- Closes a window in the top of a robot's connector box and carries a small battery board underneath. It comes off whenever a cell is changed.
- Datum: the window's centre. The window is 132 x 58 mm.
- The machined seat round it is flat over 176 x 86 mm and has four M4 threads, 10 mm deep, at (±74, ±32).
- The board, 124 x 52 mm, hangs on four 10 mm spacers with M3 threads at (±57, ±21). It must lift out with the lid.
- A hand may lean on the middle with 200 N.
- Oil mist and metal dust; the joint gets a bead of silicone.
- 150 a year.

The lid has to seal a window, take a hand's weight and bring the board out with it. A flat plate does all three, so it is laser-cut from 5052 sheet, tumbled to take off the sharp edges, and powder coated.

At 164 x 82 mm it overlaps the window by 16 mm at the ends and 12 mm at the sides, which leaves room for the silicone, and it stays inside the machined seat. Corners are rounded to 6 mm.

The sheet is 3.04 mm thick. Taken as a strip 58 mm wide across the 58 mm span, 200 N gives 2,900 N mm and about 32 MPa, far below the alloy's yield.

Four 4.5 mm holes take the M4 screws. Four 3.4 mm holes take the M3 screws of the spacers from above, so the board needs no bracket of its own.

The part in build123d (millimetres):

```python
"""Battery lid."""

from build123d import *

SHEET = 3.04
CLEAR = {3: 3.4, 4: 4.5, 5: 5.5, 6: 6.6, 8: 9, 10: 11, 12: 13.5, 16: 18}
CENTRE = [(0, 0)]


def corners(x, y):
    return [(x, y), (-x, y), (-x, -y), (x, -y)]


LID = (164, 82)
LID_SCREWS = corners(74, 32)
BOARD_HOLES = corners(57, 21)


def spun(points):
    """A solid of revolution about z from (r, z) points."""
    return Solid.revolve(Face(Wire.make_polygon([(r, 0, z) for r, z in points])), 360, Axis.Z)


def rod(d, z0, z1, d1=None):
    return spun([(0, z0), (d / 2, z0), ((d1 or d) / 2, z1), (0, z1)])


def put(plane, solid, spots=CENTRE, mode=Mode.ADD):
    add([solid.moved(plane.location * Pos(x, y)) for x, y in spots], mode=mode)


def take(plane, solid, spots=CENTRE):
    put(plane, solid, spots, Mode.SUBTRACT)


def rounded(points):
    """A polygon from (x, y) or (x, y, corner radius) points."""
    outline = Face(Wire.make_polygon([p[:2] for p in points]))
    for x, y, r in (p for p in points if len(p) == 3):
        outline = outline.fillet_2d(r, [outline.vertices().sort_by_distance((x, y, 0))[0]])
    return outline if outline.normal_at().Z > 0 else -outline


def oblong(w, h, r):
    return rounded([(x, y, r) for x, y in corners(w / 2, h / 2)])


def prism(outline, high, taper=0):
    """An outline raised along z; with a taper, it narrows by that angle."""
    return Solid.extrude_taper(outline, (0, 0, high), taper) if taper else Solid.extrude(outline, (0, 0, high))


def flat_piece(outline, thick):
    put(Plane.XY, prism(outline, thick))


def cut_holes(spots, d):
    take(Plane.XY, rod(d, -1, 10), spots)


with BuildPart() as lid:
    flat_piece(oblong(*LID, 6), SHEET)
    cut_holes(LID_SCREWS, CLEAR[4])
    cut_holes(BOARD_HOLES, CLEAR[3])

result = lid.part
```
